- Closed housing at the end of a robot's forearm; it holds the bend axis and its bevel gears in grease.
- Datum: wrist centre. x runs forward, y left along the bend axis.
- Reducer at y = 60: 126 pilot, 24 deep, 160 flange, eight M6 on a 143 circle.
- Cover at y = −69: 124 spigot, 8 long, 160 flange, twelve M5 on a 143 circle.
- Forearm at x = −150: 84 recess, 5 deep, eight M6 on a 124 circle, 6 mm dowel at 62 radius.
- Input shaft along x: two bearings 47 × 12 ending at x = −76, then a circlip and a 47 × 7 seal behind them.
- Inside, a bevel wheel of 102 diameter turns about y.
- Zero of the bend axis: a two-pin gauge drops into a reamed 6 mm hole, 6 deep, on top at x = 0, y = 49, and into its mate on the tilting wrist at x = 0, y = 99.
- The tilting wrist sweeps round: except towards the forearm, stay within 78 of the bend axis for y = ±33, and within 82 beyond.
- Peak torques: 660 N m about y, 705 about x.
- 80 a year.

Two round bodies crossing at right angles suit a sand casting round one core, and A356 keeps weight off the end of the arm.

The barrel is bored 118 right through, which leaves the bevel wheel 8 mm all round and lets the gears go in from either side. Its ends are 160 across to match the reducer and cover. Between them it narrows to 144, with 13 mm of wall, so the tilting wrist clears it by more than the limit asks.

The neck takes all the shaft's parts in a single 47 mm bore, 40 deep, machined from the forearm side. Bearings go in against a shoulder at x = −76, then circlip and seal. One bore keeps them in line. The neck is about 74 across there, leaving 13.5 mm round the bearings, and widens to a 138 flange. A spigot of 84, 3 mm proud, centres it in the forearm.

The model, in CadQuery:

```python
"""Wrist housing."""

import math
import cadquery as cq

FIT = 0.03  # comes off a pilot or a sliding seat
EDGE = 0.5  # chamfer on turned corners
BLEND = 5
DRILL_POINT = 140

WRIST_NECK = 150
NECK_FLANGE_D = 138
NECK_CIRCLE = 124  # a driver passes the forearm's tube
NECK_PILOT_D = 84
WRIST_COVER_Y, J5_SEAT_Y = -69, 60
COVER_CIRCLE = CASE_CIRCLE = 143

# Turned profiles are (radius, level); a third number rounds the corner
WRIST_BARREL = ((0, WRIST_COVER_Y), (80, WRIST_COVER_Y), (80, -48, 4), (72, -40, 6), (72, 28, 6), (80, 36, 4), (80, J5_SEAT_Y), (0, J5_SEAT_Y))
WRIST_ROOM_D = 118
WRIST_NECK_SHAPE = ((0, -WRIST_NECK), (NECK_FLANGE_D / 2, -WRIST_NECK), (NECK_FLANGE_D / 2, -137, 2), (44, -135, 5), (37, -90, 40), (37, -50), (0, -50))
NECK_ROOM = ((0, -WRIST_NECK - 3), (29, -WRIST_NECK - 3), (28, -116), (20, -115), (20, -80), (18, -78), (18, -40), (0, -40))
NECK_BEARING_X = -76  # the shoulder for the J5 shaft's bearings
BEARING_D, BEARING_WIDTH = 47, 12  # 6005
GROOVE_D, GROOVE_WIDTH = 49.5, 1.85  # DIN 472 47
GROOVE_X = NECK_BEARING_X - 2 * BEARING_WIDTH - GROOVE_WIDTH
J5_SEAT_D, J5_SEAT_DEPTH = 126, 25
COVER_SEAT_D, COVER_SEAT_DEPTH = 124, 9
LEAD, BEARING_LEAD = 0.8, 1.2  # lead-in chamfers

ALONG_Y = cq.Plane.named("XY")
ALONG_X = cq.Plane(origin=(0, 0, 0), xDir=(0, 1, 0), normal=(0, 0, -1))
NECK_FACE = cq.Plane(origin=(-WRIST_NECK, 0, 0), xDir=(0, 1, 0), normal=(-1, 0, 0))
J5_FACE = cq.Plane(origin=(0, J5_SEAT_Y, 0), xDir=(1, 0, 0), normal=(0, 1, 0))
COVER_FACE = cq.Plane(origin=(0, WRIST_COVER_Y, 0), xDir=(1, 0, 0), normal=(0, -1, 0))


def barrel(plane, corners):
    """Revolves a profile of (radius, level) about the plane's y axis."""
    profile = cq.Workplane(plane).moveTo(*corners[0])
    for before, corner, after in zip(corners, corners[1:], corners[2:] + corners[:1]):
        if len(corner) == 2:
            profile = profile.lineTo(*corner)
            continue
        here, radius = cq.Vector(*corner[:2]), corner[2]
        back = (cq.Vector(*before[:2]) - here).normalized()
        on = (cq.Vector(*after[:2]) - here).normalized()
        half = back.getAngle(on) / 2
        start = here + back * (radius / math.tan(half))
        middle = here + (back + on).normalized() * (radius / math.sin(half) - radius)
        end = here + on * (radius / math.tan(half))
        profile = profile.lineTo(start.x, start.y).threePointArc((middle.x, middle.y), (end.x, end.y))
    return profile.close().revolve(360, (0, 0), (0, 1))


def drill(d, depth, core, deep):
    """A tapped or reamed hole down from the origin, with its core drill's point."""
    tip = core / 2 / math.tan(math.radians(DRILL_POINT / 2))
    return (
        cq.Workplane("XZ")
        .polyline([(0, 0), (d / 2, 0), (d / 2, -depth), (core / 2, -depth), (core / 2, -deep), (0, -deep - tip)])
        .close()
        .revolve(360, (0, 0), (0, 1))
    )


def at_points(places, cutter):
    return places.eachpoint(lambda loc: cutter.val().moved(loc), True)


# Barrel and neck, blended where they meet
skin = (
    barrel(ALONG_Y, WRIST_BARREL)
    .union(barrel(ALONG_X, WRIST_NECK_SHAPE))
    .edges(cq.selectors.BoxSelector((-85, -50, -50), (-40, 50, 50), boundingbox=True))
    .fillet(BLEND / 2)
)

# Pilot on the neck's flange
pilot_r = (NECK_PILOT_D - FIT) / 2
pilot = barrel(ALONG_X, (
    (0, -WRIST_NECK - 3),
    (pilot_r - EDGE, -WRIST_NECK - 3),
    (pilot_r, -WRIST_NECK - 3 + EDGE),
    (pilot_r, 2 - WRIST_NECK),
    (0, 2 - WRIST_NECK),
))

# Room through the barrel, with the cover's seat and the J5 reducer's seat
wrist_room = barrel(ALONG_Y, (
    (0, WRIST_COVER_Y),
    (COVER_SEAT_D / 2 + LEAD, WRIST_COVER_Y),
    (COVER_SEAT_D / 2, WRIST_COVER_Y + LEAD),
    (COVER_SEAT_D / 2, WRIST_COVER_Y + COVER_SEAT_DEPTH),
    (WRIST_ROOM_D / 2, WRIST_COVER_Y + COVER_SEAT_DEPTH),
    (WRIST_ROOM_D / 2, J5_SEAT_Y - J5_SEAT_DEPTH),
    (J5_SEAT_D / 2, J5_SEAT_Y - J5_SEAT_DEPTH),
    (J5_SEAT_D / 2, J5_SEAT_Y - LEAD),
    (J5_SEAT_D / 2 + LEAD, J5_SEAT_Y),
    (0, J5_SEAT_Y),
))

# Bearing seat with its ring groove, and the clearance bore behind the shoulder
neck_seats = barrel(ALONG_X, (
    (0, -116),
    (BEARING_D / 2 + BEARING_LEAD, -116),
    (BEARING_D / 2, -116 + BEARING_LEAD),
    (BEARING_D / 2, GROOVE_X),
    (GROOVE_D / 2, GROOVE_X),
    (GROOVE_D / 2, GROOVE_X + GROOVE_WIDTH),
    (BEARING_D / 2, GROOVE_X + GROOVE_WIDTH),
    (BEARING_D / 2, NECK_BEARING_X),
    (21, NECK_BEARING_X),
    (21, NECK_BEARING_X + 22),
    (0, NECK_BEARING_X + 22),
))

# Holes
neck_taps = cq.Workplane(NECK_FACE).polarArray(NECK_CIRCLE / 2, 22.5, 360, 8).circle(6 / 2).extrude(-15)
neck_dowel = at_points(cq.Workplane(NECK_FACE).pushPoints([(NECK_CIRCLE / 2, 0)]), drill(6, 7.5, 5.8, 9))
j5_case_taps = at_points(cq.Workplane(J5_FACE).polarArray(CASE_CIRCLE / 2, 22.5, 360, 8), drill(6, 13, 5, 16))
wrist_cover_taps = at_points(cq.Workplane(COVER_FACE).polarArray(COVER_CIRCLE / 2, 15, 360, 12), drill(5, 12, 4.2, 14.4))
# One of a pair across a joint. A two-pin gauge drops into both where the axis stands at zero
zero_hole = drill(6, 6, 5.8, 7.5).translate((0, 49, 80))

housing = (
    skin.union(pilot)
    .cut(wrist_room)
    .cut(barrel(ALONG_X, NECK_ROOM))
    .cut(neck_seats)
    .cut(neck_taps)
    .cut(j5_case_taps)
    .cut(wrist_cover_taps)
    .cut(neck_dowel)
    .cut(zero_hole)
)

result = housing
```
